The camera of a mini drone tilts in its nose. This piece holds the camera module and carries the pivots; a back half and a face plate close it.

Origin on the tilt axis, x along it, lens toward −y, mm. The hull's cheeks stand at x ±9.0, with 3.2 bearings and an O-ring, 3 bore and 1 cord, at x ±10.6; the pocket is 4.6 high and ends at ±11.6. Nothing behind the snout may pass radius 6.5.

Module: base 8 × 8 from y −1.3 to −3.5, lens holder 7.0 across to y −5.2, barrel 5.6 across to y −7.0. The back half meets at y 0 with two 1.2 pegs, 2.5 long, at x ±6.4; its end walls are notched to radius 2.6 round the tilt axis. The face plate, 16.2 × 6.7 with 1.3 corners, seats at y −7.5; its two spigots, 3.2 high, reach 1.5 into the snout at x ±5.85 to ±6.95.

A finger tilts it, and it must hold its angle. Light duty, 200,000 a year.

Parting the barrel through its tilt axis leaves this half open at the back, so the module drops in from behind and the piece draws simply. Only the pocket ahead of each peg boss, which takes a spigot, needs a core from the front. A side wall that followed the snout's taper would trap this core: its inner face would run from x ±7.0 at the mouth out to ±7.2 at the boss, an undercut of 0.2 mm. So the boss runs on to the mouth and thickens the wall, and the pocket is cut into it. The pocket's outer face runs from ±7.0 at the mouth in to ±6.97, its inner face from ±5.5 to ±5.53; that gives 1° of draft, and leaves the spigots 0.05 mm at the wall. ABS, injection moulded, can be cemented to its neighbours.

The barrel is 12.4 mm across, 0.3 inside its radius limit, and 17.7 long, which leaves 0.15 mm at each cheek. A snout tapers from it to the face plate's outline.

Both axles belong wholly to this half, so the glued joint doesn't run through them. They are 3 mm thick, stand on 5 mm hubs and end at x ±11.4, inside the pockets. The O-rings sit on them and give the friction, as the pockets squeeze them by 0.2 mm above and below.

Ribs 8.3 mm apart hold the module's base sideways, and a second pair seats its front. The bore is stepped for holder and barrel. Walls are 1.1 mm, but thin to about 0.5 above and below the lens, the price of a low snout. Peg holes are 1.35 mm, which leaves room for cement.

The model, in FreeCAD:

```python
"""Camera front."""

from math import radians, sqrt, tan
import FreeCAD as App
import Part
from FreeCAD import Vector

WALL, THIN, STOUT = 1.0, 0.9, 1.1
DRAFT, RIB_DRAFT = 1.0, 0.7                # degrees
PLAY = 0.2
PEG_HOLE_D = 1.35
PEG_BOSS_D = 3.5
DRUM_R = 6.2
DRUM_X = 8.85
AXLE_D = 3.0
AXLE_END = 11.4
AXLE_HUB_D = 5.0
SNOUT_LENGTH, FACE_SIZE, FACE_CORNER, SNOUT_ROOT = 8.8, (16.2, 6.7), 1.3, (17.3, 10.0, 2.6)
FACE_RECESS = 0.3
SENSOR_SIZE, SENSOR_Y = (8.0, 2.2), -1.3   # the 8 x 8 module stands close behind the face
LENS = [(7.0, -5.2), (5.6, -7.0)]          # its lens holder and lens barrel: diameter and front
DRUM_PEG_X = 6.4
FAR = 60.0


def slope(angle):
    return tan(radians(angle))


def pad(x0, x1, z0, z1, start, end, taper):
    """A block from start to end along y; it narrows toward end by taper."""
    s = abs(end - start) * slope(taper)
    wide, narrow = (x0, x1, z0, z1), (x0 + s, x1 - s, z0 + s, z1 - s)
    a, b = (wide, narrow) if end > start else (narrow, wide)
    return Part.makeWedge(a[0], min(start, end), a[2], b[2], b[0],
                          a[1], max(start, end), a[3], b[3], b[1])


def cone(r0, r1, start, end, x=0.0):
    """A round along y, of radius r0 at start and r1 at end."""
    return Part.makeCone(r0, r1, abs(end - start), Vector(x, start, 0), Vector(0, end - start, 0))


def pin(d, start, end, x, taper):
    """A round along y of diameter d at start, which narrows toward end by taper."""
    return cone(d / 2, d / 2 - abs(end - start) * slope(taper), start, end, x)


def pair(shape):
    return [shape, shape.mirror(Vector(0, 0, 0), Vector(1, 0, 0))]


def drum(depth):
    """The front half of the barrel."""
    barrel = Part.makeCylinder(DRUM_R - depth, 2 * (DRUM_X + 1), Vector(-DRUM_X - 1, 0, 0), Vector(1, 0, 0))
    return barrel.common(pad(-DRUM_X + depth, DRUM_X - depth, -FAR, FAR, 0, -DRUM_R - 1, RIB_DRAFT))


SNOUT_END = -SNOUT_LENGTH + FACE_RECESS + WALL


def rounded(w, h, r, y):
    """The outline of an upright rounded rectangle at y."""
    x, z, c = w / 2, h / 2, r * (1 - sqrt(0.5))
    return Part.Wire([g.toShape() for g in (
        Part.LineSegment(Vector(-x + r, y, -z), Vector(x - r, y, -z)),
        Part.Arc(Vector(x - r, y, -z), Vector(x - c, y, -z + c), Vector(x, y, -z + r)),
        Part.LineSegment(Vector(x, y, -z + r), Vector(x, y, z - r)),
        Part.Arc(Vector(x, y, z - r), Vector(x - c, y, z - c), Vector(x - r, y, z)),
        Part.LineSegment(Vector(x - r, y, z), Vector(-x + r, y, z)),
        Part.Arc(Vector(-x + r, y, z), Vector(-x + c, y, z - c), Vector(-x, y, z - r)),
        Part.LineSegment(Vector(-x, y, z - r), Vector(-x, y, -z + r)),
        Part.Arc(Vector(-x, y, -z + r), Vector(-x + c, y, -z + c), Vector(-x + r, y, -z)),
    )])


def snout(depth):
    """The tapering hood between the barrel and the face."""
    outlines = [rounded(w - 2 * depth, h - 2.1 * depth, FACE_CORNER - 0.7 * depth, y)
                for y, (w, h) in ((-SNOUT_ROOT[2], SNOUT_ROOT[:2]), (SNOUT_END, FACE_SIZE))]
    return Part.makeLoft(outlines, True, True)


def lens_room():
    (holder, step), (barrel, front) = LENS
    room = cone(holder / 2 + 0.15, holder / 2 + 0.1, 0, step - 0.1).fuse(
        cone(barrel / 2 + 0.12, barrel / 2 + 0.1, step - 0.1, front - 0.1))
    # the seam lies in the open, between the ribs and the hood's walls
    return room.rotated(Vector(0, 0, 0), Vector(0, 1, 0), 40)


def sensor_room():
    """Lets the module's square base into the barrel's wall"""
    size, thick = SENSOR_SIZE
    width, height = size / 2 + 0.5, size / 2 + PLAY / 2
    return pad(-width, width, -height, height, SENSOR_Y - thick, 0, RIB_DRAFT)


def axle():
    """The axle stub on its hub, along x."""
    along = Vector(1, 0, 0)
    hub = Part.makeCylinder(AXLE_HUB_D / 2, STOUT, Vector(DRUM_X - STOUT, 0, 0), along)
    stub = Part.makeCylinder(AXLE_D / 2, AXLE_END - 0.3 - DRUM_X, Vector(DRUM_X, 0, 0), along)
    tip = Part.makeCone(AXLE_D / 2, AXLE_D / 2 - 0.3, 0.3, Vector(AXLE_END - 0.3, 0, 0), along)
    return hub.multiFuse([stub, tip])


size, thick = SENSOR_SIZE

# peg bosses, and ribs that seat the module
bosses = pair(pin(PEG_BOSS_D + 0.26, SNOUT_END, 0, DRUM_PEG_X, DRAFT))
ribs = pair(pad(size / 2 + PLAY / 2, size / 2 + STOUT + 0.3, -DRUM_R, DRUM_R, SNOUT_END, 0, RIB_DRAFT))
ribs += pair(pad(size / 2 - 0.7, size / 2 + 0.5, -DRUM_R, DRUM_R, SNOUT_END, SENSOR_Y - thick, RIB_DRAFT))
inside = bosses[0].multiFuse(bosses[1:] + ribs)
inside = inside.common(drum(THIN / 2).fuse(snout(THIN / 2)))

p = drum(0).fuse(snout(0))
for room in (drum(STOUT), snout(STOUT), sensor_room()):
    p = p.cut(room)
p = p.fuse(inside)
p = p.cut(lens_room())

# pockets for the face plate's spigots, cut into the bosses; their core draws toward the front
wall_x = FACE_SIZE[0] / 2 - STOUT
for pocket in pair(pad(wall_x - 1.5, wall_x, -1.9, 1.9, SNOUT_END, SNOUT_END + 1.7, DRAFT)):
    p = p.cut(pocket)
p = p.multiFuse(pair(axle()))
for hole in pair(pin(PEG_HOLE_D, 0, -2.8, DRUM_PEG_X, DRAFT)):
    p = p.cut(hole)

result = p.removeSplitter()
Part.show(result)
```
